On the back of a training glove, chains of this part bend and straighten the fingers by air. Each links two rigid sockets whose middles lie 14° apart on an arc of 86 mm radius, 21 mm along it. A socket's face stands 3.8 mm from its middle; its mouth is 10.1 mm across, narrowing by 3° a side, and 3.8 mm deep. Pressure runs from −65 to +110 kPa. Measured on the axis, the part must lengthen by up to 12.7 mm and shorten by 5.7 mm, and still deliver 5.2 N. The sleeve lies 11.8 to 14 mm below the axis, and the next finger's chain runs 20 mm to the side. It must seal in both sockets. The yearly number is 2.8 million.

At 5.2 N plus the force to bend its own folds, the part needs all the area that a 20 mm spacing allows. Crests of 18 mm leave 2 mm to the next chain. With 9 mm troughs, air acts on about 120 mm², so 100 kPa pushes with 12 N. Suction is weaker: 60 kPa pulls with 7.2 N, which leaves 2 N to press the folds together. The force left at full stretch, and when fully shortened, must be measured.

Soft PVC is rotationally moulded from plastisol in a closed, heated mould, which gives a thin hollow body without a core. Blow moulding cannot make these walls: each fold takes 267 mm³ of PVC on 3.2 mm of length, and even a solid rod through the 9 mm troughs would bring only 204 mm³. Four folds share the stroke, at most 3.2 mm each. Their walls are drawn 0.6 mm thick at the crests and 0.8 mm at the troughs. Plastisol tends the other way: it gathers in the mould's narrow grooves, which form the crests, and thins over the edges that form the troughs. Inside a crest the two flanks already meet, so any more PVC there closes the tip of the fold and stiffens it. Trial parts, cut open, must show that the plastisol fills the 1 mm wide crests without pinholes and leaves these walls. The folds follow the arc, so the part rests without strain between its sockets.

The mould controls only the outside. Each neck is therefore an outer cone, 10 mm across with 3° a side, cemented into its socket over about 85 mm². The ends are trimmed to 19.5 mm overall, which keeps two necks apart where they meet in one socket.

The part in CadQuery (millimetres):

```python
"""Bellows. Four folds. Each neck is cemented by its outside, which the mould forms; nothing fits its bore."""

import math
import cadquery as cq

ARC_R, STEP = 86, 14  # radius of the bellows' axis, and the angle from clip to clip; a clip is the rigid piece that holds the sockets
PITCH = ARC_R * math.radians(STEP)
SEAT_R = 72  # from the arc's centre to the back of each sleeve
FOLDS, CREST_D, CREST_LAND = 4, 18, 1  # the folds between two clips
TROUGH_D, TROUGH_LAND = 9, 0.4
FOLD_WALL, NECK_WALL = 0.6, 0.8  # crests and flanks; troughs and necks
NECK_D, NECK_L, NECK_TAPER = 10, 4.1, math.tan(math.radians(3))  # a neck's outside is a cone, which seats in its socket
BELLOWS_L = 19.5  # between the two trimmed ends; a neck goes 2.4 to 3.6 deep into its socket


def station(k, radius=ARC_R):
    """Station k of a digit: y runs toward the tip and z out of the finger's back. The digit's origin is on the cloth, between stations 0 and 1."""
    turn = cq.Location((0, 0, 0), (1, 0, 0), -(k - 0.5) * STEP)
    return cq.Location((0, 0, -SEAT_R)) * turn * cq.Location((0, 0, radius))


def bellows_outline(run_out):
    """Radius and place along the outside of a bellows: a neck, the folds, and a neck."""
    fold = (PITCH - 2 * NECK_L) / FOLDS
    half = [(NECK_D / 2 - (NECK_L + run_out) * NECK_TAPER, -run_out), (NECK_D / 2, NECK_L)]
    for k in range(1, FOLDS + 1):
        d, land = (CREST_D, CREST_LAND) if k % 2 else (TROUGH_D, TROUGH_LAND)
        half += [(d / 2, NECK_L + (k * fold + way * land) / 2) for way in (-1, 1)]
    return half[:-1] + [(r, PITCH - s) for r, s in reversed(half[:-1])]


def inside_of(outline):
    """The line that runs one wall inside a bellows' outline."""
    inward = [cq.Vector(a[1] - b[1], b[0] - a[0]).normalized() for a, b in zip(outline, outline[1:])]
    mitres = [(m + n).multiply(1 / (1 + m.dot(n))) for m, n in zip(inward[:1] + inward, inward + inward[-1:])]
    return [(r + FOLD_WALL * m.x if r > NECK_D / 2 else r - NECK_WALL, s + FOLD_WALL * m.y) for (r, s), m in zip(outline, mitres)]


def bellows_body(inside=False, run_out=1.0):
    """The outside of a bellows before it is trimmed, or the air in it. Its origin is on the axis, half way along. The necks are straight, and the folds follow the arc."""
    outline = bellows_outline(run_out)
    rings = []
    for r, s in inside_of(outline) if inside else outline:
        clip = round(s / PITCH)
        k, along = (clip, s - clip * PITCH) if abs(s - clip * PITCH) < NECK_L + FOLD_WALL else (s / PITCH, 0)
        ring = cq.Workplane("XZ", origin=(0, along, 0)).circle(r).val()
        rings.append(ring.moved(station(0.5).inverse * station(k)))
    return cq.Workplane(obj=cq.Solid.makeLoft(rings, True))


result = (
    bellows_body()
    .cut(bellows_body(True, 2))
    .intersect(cq.Workplane("XY").box(2 * CREST_D, BELLOWS_L, 2 * CREST_D))
)
```
